The axles of a small van are located by tubular links, with a rubber bush at each end. This part holds the bush and forms the end of the link.

- Bush: 32 mm nominal outside diameter, 0.1 mm oversize, pressed in from either end; its rubber is 36 mm long
- The bush's steel sleeve is 40 mm long and clamped between two lugs, so the lugs' faces are 40 mm apart; the link must twist a little without touching them
- Link tube: 25 mm diameter, square to the bush's axis on half of the links and 12° off square on the others; its end will be cut to suit this part and welded to it
- Along the link, under full braking with a full load: 7 kN of push on the lower front links, and up to 4 kN of pull on others
- Water, grit and salt
- 24,000 a year

The bush needs a true, smooth bore, and welded tube as drawn won't give that. So I start from thick steel tube and bore it on a lathe, to 31.7 mm at first. Welding the link to it can pull the bore out of round by more than the bush's 0.1 mm oversize takes up, so it is reamed to 32 mm after welding. S235 welds readily to the link.

Length comes from the lugs. They stand 40 mm apart, and at 34 mm the eye keeps 3 mm free on each side for the link's twist, while gripping nearly all of the 36 mm rubber.

The outside is 38 mm, so the wall is 3 mm. Two walls share the 4 kN pull: 4,000 / (2 × 3 × 34) = 20 MPa of plain tension. Bending adds far more. With the rubber spreading the pull over half the bore, the moment beside the link tube is about 0.14 × 4,000 × 17.5 = 9,800 N mm, and on a section modulus of 34 × 3² / 6 = 51 mm³ that makes 190 MPa. The sum, about 210 MPa, stays under the 235 MPa at which S235 yields, but with little to spare. The 7 kN push lands mostly on the wall that the link tube backs, and bends the eye less.

Both mouths have a 0.8 mm chamfer, so the oversize bush enters from either side without shaving its rubber. The eye is coated with its link, before the bush goes in.

The part in FreeCAD (millimetres):

```python
"""Link eye."""

import FreeCAD as App
import Part
from FreeCAD import Vector

EYE = (38, 34)
BUSH_D = 32

d, length = EYE
base = Vector(0, 0, -length / 2)

eye = Part.makeCylinder(d / 2, length, base)
eye = eye.cut(Part.makeCylinder(BUSH_D / 2, length, base))

bore_rims = [
    e for e in eye.Edges
    if isinstance(e.Curve, Part.Circle) and abs(e.Curve.Radius - BUSH_D / 2) < 0.01
]
result = eye.makeChamfer(0.8, bore_rims)
Part.show(result)
```
